Job: a roller that bridges two neighbouring contacts in a tap switch under oil. It is moved only with the supply off. Per switch there are three phases with two rollers each, 2,400 a year in all.

The contacts are upright brass pins, 10 mm in diameter, on a circle of 58 mm radius about the switch's axis, 18° apart. The roller is pressed outwards between two of them by a spring of about 18 N, shared by the two rollers of a phase. To change the setting, the rotor carries it over one pin into the next gap; this must go easily by hand.

Two rollers sit firmly on the ends of one 4 mm steel dowel pin, 20 mm long, with an arm 11.4 mm thick between them. The rotor's hub has a radius of 13 mm. Current: 9.55 A, and 25 times that for 2 s in a fault.

The current goes in at one pin, across the disc and out at the next, so the roller is copper, tinned to keep the contact clean.

The diameter sets how hard the switch is to turn. Pins 18.1 mm apart and a 38 mm roller put the contact 22° off the line of push, a gentle climb with 1.1 mm of spring travel. A 20 mm roller would climb at 37°. Much larger is not possible: passing over a pin, the 38 mm disc comes within 15 mm of the axis, 2 mm from the hub.

At 4 mm thick, two rollers leave 12 mm on the dowel for the 11.4 mm arm. The bore is reamed to 3.98 for a press fit. Rims are chamfered by 0.5 so that they do not scrape the pins. It is a plain turned piece, parted from bar.

The part in CadQuery (millimetres):

```python
"""Contact roller."""

import cadquery as cq

ROLLER_D = 38
ROLLER_T = 4
ROLLER_BORE = 3.98
ROLLER_EDGE = 0.5

result = (
    cq.Workplane("XY")
    .circle(ROLLER_D / 2)
    .extrude(ROLLER_T)
    .faces("<Z or >Z")
    .edges()
    .chamfer(ROLLER_EDGE)
    .faces(">Z")
    .workplane()
    .hole(ROLLER_BORE)
)
```
